This rod draws a spring plate forward inside a robot's balancer. Measure from its front end.

At the front an eye screws in with an M42 × 2 thread, 48 long, and bears on the rod's end with a 60 shoulder. At the rear a spring plate, 62 long with an M56 × 2 female thread, ends flush with the rod at 733. An M8 set screw in the plate's hub bears on the rod's thread at 686 and locks it. Ahead of the plate an aluminium stop sleeve, 61 inside and 95 outside, covers the rod from 377 to 671, and a polyurethane stop ring grips the rod from 337 to 377.

Between the eye and the stop ring the rod slides 236 mm in a composite bush of 60 bore, behind a rubber wiper. Its rear end also rides on a fixed 35 mm guide bar, through a bush of 39 outside and 30 long, and the bar reaches well up inside.

The springs pull 18 kN, and at the end stop the tension rises to 91 kN. The springs twist as they are squeezed and must not undo either joint. The hall is full of cement dust. 200 a year.

The guide bar must go up inside, so the rod is a heavy C45 tube of 60 outside and 37 bore. That also saves drilling 700 mm.

The weakest section is the thread relief at the rear, 53 outside and 37 inside: 1,130 mm². It sees 16 MPa from the springs and 80 at the end stop, low for C45.

The sliding length is ground 0.08 under 60, then hard chromed up to size. Dust gets past any wiper in time, and a hard surface keeps it from scoring the rod and wearing the bush.

The front is threaded inside for the eye, the rear outside for the plate, with the 39 seat for the guide bush in that end. An M8 set screw through the wall at 14 locks the eye's thread.

The guide bar would pump air in the closed bore, so a 5 mm vent opens at 656, just ahead of the spring plate. It ends under the stop sleeve, in a 0.5 mm gap that the stop ring and the plate close at its ends, so alone it can't breathe. The sleeve's designer is asked for a 5 mm hole through its 17 mm wall, 15 from its rear end, and the sleeve must get it before the rod is made. The sleeve hangs on the rod, and would shut a vent or a hole that came to lie on top. So a groove 8 wide and 2 deep runs round the rod at the vent, and leads the air to the sleeve's hole however the two are turned. The rod is still 56 outside there, against 53 at the thread relief.

CAD program (CadQuery, mm):

```python
"""Pull rod."""

import cadquery as cq

PULL_ROD_D = 60
PULL_ROD_BORE = 37
PULL_ROD = 733
PISTON = 24
ROD_FIT = 0.08  # ground under size, so that it is f7 with its chrome

PISTON_HUB = 38
EYE_THREAD = 48
EYE_LOCK = 14
GUIDE_BUSH = (35, 39, 30)
PISTON_THREAD = PULL_ROD - PISTON - PISTON_HUB
VENT = PISTON_THREAD - 15  # in line with the hole that the stop sleeve must get; a groove round the rod joins the two

edge = 0.6
r = (PULL_ROD_D - ROD_FIT) / 2
bush_r = GUIDE_BUSH[1] / 2

outside = [
    (r - edge, 0),
    (r, edge),
    (r, VENT - 4),
    (56 / 2, VENT - 4),
    (56 / 2, VENT + 4),
    (r, VENT + 4),
    (r, PISTON_THREAD - edge),
    (r - edge, PISTON_THREAD),
    (53 / 2, PISTON_THREAD),
    (53 / 2, PISTON_THREAD + 5),
    (56 / 2, PISTON_THREAD + 5),
    (56 / 2, PULL_ROD - 1.5),
    (56 / 2 - 1.5, PULL_ROD),
]
inside = [
    (bush_r + edge, PULL_ROD),
    (bush_r, PULL_ROD - edge),
    (bush_r, PULL_ROD - GUIDE_BUSH[2]),
    (PULL_ROD_BORE / 2, PULL_ROD - GUIDE_BUSH[2]),
    (PULL_ROD_BORE / 2, EYE_THREAD + 12),
    (39.8 / 2, EYE_THREAD + 12),
    (39.8 / 2, EYE_THREAD + 2),
    (42 / 2, EYE_THREAD + 2),
    (42 / 2, 0),
]

rod = cq.Workplane("XZ").polyline(outside + inside).close().revolve(360, (0, 0, 0), (0, 1, 0))

# set screw, and the vent for the room round the guide bar
set_screw = cq.Workplane("XZ").center(0, EYE_LOCK).circle(8 / 2).extrude(PULL_ROD_D / 2 + 1)
vent = cq.Workplane("XZ").center(0, VENT).circle(5 / 2).extrude(PULL_ROD_D / 2 + 1)

result = rod.cut(set_screw).cut(vent)
```
